Between a drone's body and its removable left tail fin there is a gap to fill, and the filler also has to locate the fin. The fin's axis starts on the centre plane, 5 mm below the propeller axis, and rises 40° outward; the fin's root face lies 106 mm along it. The fin has a symmetrical 13% section (NACA 0013) of 190 mm chord, with its leading edge 1,538 mm aft of the nose. From that edge, a 10 mm round connector with a flat sits at 24, a 12 mm carbon tube that carries the bending at 47, and a 5 mm steel dowel at 105. The dowel stops the fin from twisting and bears about 35 N. The part is bonded to the painted body, a rounded box 172 wide and 168 high at station 1,600 that tapers to 144 by 150 at 1,766. Leads pass through it. We make 40 a year.

One end is a flat airfoil and the other follows a tapering body at 40°. That shape is awkward to mill and easy to print, so it is sintered PA12, painted. The inner end copies the body's surface with 0.1 mm left for glue.

Outside it continues the fin's own section. Inside it is hollow with 2 mm walls, so the leads can reach the connector; only the thin nose and tail stay solid. A 6 mm plate closes the root end and holds the three interfaces.

The tube's hole is 13 mm, a loose fit, because bending should pass to the structure inside the body and not into this shell. The socket inside the body is 12.2 mm wide and holds the tube from 22 to 78 mm along the fin's axis, so the tube can lean 0.2 mm to a side at the root face, where a 12.3 mm hole would leave it only 0.15 mm. The 13 mm hole leaves 0.5 mm a side for the lean and the tube's own bending. The dowel's hole is closer, a slot 5.2 mm wide and 6 mm long along the chord. There 35 N on 5 x 6 mm is 1.2 MPa, little for nylon; along the line where the dowel touches the slot's straight side the peak is about 40 MPa, half of what would dent it. A round hole would leave the dowel only 0.1 mm a side, so a fin that leans 0.2 mm forward or aft would bear on the shell through it. The slot leaves 0.5 mm each way and still stops the twist. Across the chord the dowel keeps its 0.1 mm a side: a fin that leans 0.2 mm that way turns 0.1° about the dowel, which the round tube allows. The connector's seat has the same flat, so plug and socket can't be turned against each other.

The model, in FreeCAD:

```python
"""Left fin fairing."""

import math

import FreeCAD as App
import Part
from FreeCAD import Vector

LEFT, RIGHT = SIDES = (-1, 1)
BOND = 0.1  # glue line
PLY = 6
BODY_FRONT = 262
BODY_REAR = 1766
BODY = [(BODY_FRONT, 85, -77, 93, 2), (375, 93, -81, 101, 2.15), (540, 102, -86, 107, 2.4), (690, 105, -88, 108, 2.5), (770, 105, -88, 110, 2.5),
        (865, 105, -88, 129, 2.5), (960, 105, -88, 139, 2.5), (1090, 105, -88, 135, 2.5), (1270, 103, -85, 114, 2.5), (1450, 95, -82, 96, 2.45),
        (1600, 86, -82, 86, 2.4), (BODY_REAR, 72, -78, 72, 2.3)]


class Panel:
    def __init__(self, chord, thick, spar, root, plug, dowel, dowel_d):
        self.chord = chord
        self.thick = thick
        self.spar = spar
        self.root = root
        self.plug = plug
        self.dowel = dowel
        self.dowel_d = dowel_d


FIN = Panel(chord=190, thick=0.13, spar=47, root=106, plug=24, dowel=105, dowel_d=5)
EDGE_HALF = 0.86
FIN_X = 1538
FIN_Z = -5
FIN_RISE = 40
FIN_SPAR_D = 12
LEAN_ROOM = 1  # round the tube, and along the chord at the dowel: a leaning fin mustn't bear on the shell
PLUG_D = 10
PLUG_FLAT = 4.4


def row_at(rows, x):
    """The row at a station, on curves through the rows that never overshoot them."""
    rates = [[(v - u) / (b[0] - a[0]) for u, v in zip(a, b)] for a, b in zip(rows, rows[1:])]
    slopes = [rates[0], *([2 * p * q / (p + q) if p * q > 0 else 0 for p, q in zip(a, b)] for a, b in zip(rates, rates[1:])), rates[-1]]
    k = sum(row[0] < x for row in rows[1:-1])
    h = rows[k + 1][0] - rows[k][0]
    t = (x - rows[k][0]) / h
    return [(1 + 2 * t) * (1 - t) ** 2 * a + t * (1 - t) ** 2 * h * p + t * t * (3 - 2 * t) * b + t * t * (t - 1) * h * q
            for a, b, p, q in zip(rows[k], rows[k + 1], slopes[k], slopes[k + 1])]


def clamped_spline(points, start, end):
    """A cubic spline through points one parameter apart, with the exact derivatives at its ends."""
    n = len(points) - 1
    factors, sums = [0.0], [start]
    for k in range(1, n):
        factor = 1 / (4 - factors[-1])
        sums.append(((points[k + 1] - points[k - 1]) * 3 - sums[-1]) * factor)
        factors.append(factor)
    slopes = [end]
    for k in range(n - 1, -1, -1):
        slopes = [sums[k] - slopes[0] * factors[k], *slopes]
    before = [p - m * (1 / 3) for p, m in zip(points, slopes)]
    after = [p + m * (1 / 3) for p, m in zip(points, slopes)]
    poles = [points[0], after[0], *(before[k] * 2 - after[k - 1] for k in range(1, n)), before[n], points[n]]
    curve = Part.BSplineCurve()
    curve.buildFromPolesMultsKnots(poles, [4] + [1] * (n - 1) + [4], [float(k) for k in range(n + 1)], False, 3)
    return curve.toShape()


def flank(row, inset, side, draft=0.0):
    """One side of a section, from spine to keel; full sections lean away from the seam by the draft."""
    x, half, bottom, top, full = row
    half, high, lean, points = half - inset, (top - bottom) / 2 - inset, draft * (full - 2), []
    for k in range(17):
        v, u = math.cos(math.pi * k / 16), math.sin(math.pi * k / 16)
        reach = (abs(u) ** full + abs(v) ** full) ** (-1 / full)
        points.append(Vector(x, side * half * u * reach, (top + bottom) / 2 + high * v * reach * (1 - lean * u * reach)))
    start, end = [Vector(0, way * side * half, -lean * high) * (math.pi / 16) for way in (1, -1)]
    return clamped_spline(points, start, end)


def stations(rows, count):
    first, last = rows[0][0], rows[-1][0]
    return [row_at(rows, first + (last - first) * k / count) for k in range(count + 1)]


def fuselage(inset=0.0):
    sections = [Part.Wire([flank(row, inset, side, draft=0.1) for side in SIDES]) for row in stations(BODY, 24)]
    return Part.makeLoft(sections, True, False, False, 8)


def section_frame(side):
    """Where the fin's section lies on the aircraft; z runs out along the left panel and in along the right one."""
    return App.Placement(Vector(FIN_X, 0, FIN_Z), App.Rotation(Vector(1, 0, 0), 90 + side * FIN_RISE))


def surface(panel, x, face):
    """A point of the upper (1) or lower (-1) face."""
    u = x / panel.chord
    half = 5 * panel.thick * panel.chord * (0.2969 * math.sqrt(u) - 0.126 * u - 0.3516 * u ** 2 + 0.2843 * u ** 3 - 0.1036 * u ** 4)
    return Vector(x, face * (half + EDGE_HALF * u), 0)


def foil_points(panel, face, inset, start, end, count):
    points = []
    for k in range(count + 1):
        x = (math.sqrt(start) + (math.sqrt(end) - math.sqrt(start)) * k / count) ** 2
        along = surface(panel, x + 1e-6, face) - surface(panel, x, face) if x else Vector(0, face, 0)
        along.normalize()
        inward = Vector(0, -face / along.x, 0) if x and k in (0, count) else Vector(along.y, -along.x, 0) * face
        points.append(surface(panel, x, face) + inward * inset)
    return points


def foil(panel, inset=0.0, start=0.0, end=None):
    lower, upper = [foil_points(panel, face, inset, start, end or panel.chord, 24) for face in SIDES]
    curves = []
    for points in (lower, upper):
        curve = Part.BSplineCurve()
        curve.interpolate(Points=points, Parameters=[float(k) for k in range(25)])
        curves.append(curve.toShape())
    edges = [curves[0], Part.makeLine(lower[-1], upper[-1]), curves[1]]
    if (upper[0] - lower[0]).Length > 1e-6:
        edges.append(Part.makeLine(upper[0], lower[0]))
    return Part.Face(Part.Wire(edges))


def plug_seat(panel):
    """Its flat clocks plug and socket to each other."""
    seat = Part.makeCylinder((PLUG_D + BOND) / 2, panel.root, Vector(panel.plug, 0, 0))
    flat = Part.makeBox(PLUG_D, 2 * PLUG_D, panel.root, Vector(panel.plug + PLUG_FLAT + BOND / 2, -PLUG_D, 0))
    return seat.cut(flat)


def dowel_slot(panel):
    r = (panel.dowel_d + 0.2) / 2
    reach = (panel.dowel_d + LEAN_ROOM) / 2
    left, right = panel.dowel - reach + r, panel.dowel + reach - r
    outline = Part.Wire([
        Part.makeLine(Vector(left, -r, 0), Vector(right, -r, 0)),
        Part.Arc(Vector(right, -r, 0), Vector(right + r, 0, 0), Vector(right, r, 0)).toShape(),
        Part.makeLine(Vector(right, r, 0), Vector(left, r, 0)),
        Part.Arc(Vector(left, r, 0), Vector(left - r, 0, 0), Vector(left, -r, 0)).toShape(),
    ])
    return Part.Face(outline).extrude(Vector(0, 0, panel.root))


panel = FIN

stub = foil(panel).translated(Vector(0, 0, 20)).extrude(Vector(0, 0, panel.root - 20))
pocket = foil(panel, 2, 12, panel.chord - 30).translated(Vector(0, 0, 20)).extrude(Vector(0, 0, panel.root - 20 - PLY))
stub = stub.cut(pocket)
stub = stub.cut(Part.makeCylinder((FIN_SPAR_D + LEAN_ROOM) / 2, panel.root, Vector(panel.spar, 0, 0)))
stub = stub.cut(plug_seat(panel))
stub = stub.cut(dowel_slot(panel))

fairing = stub.transformed(section_frame(LEFT).toMatrix()).cut(fuselage(-BOND))

result = fairing
Part.show(result)
```
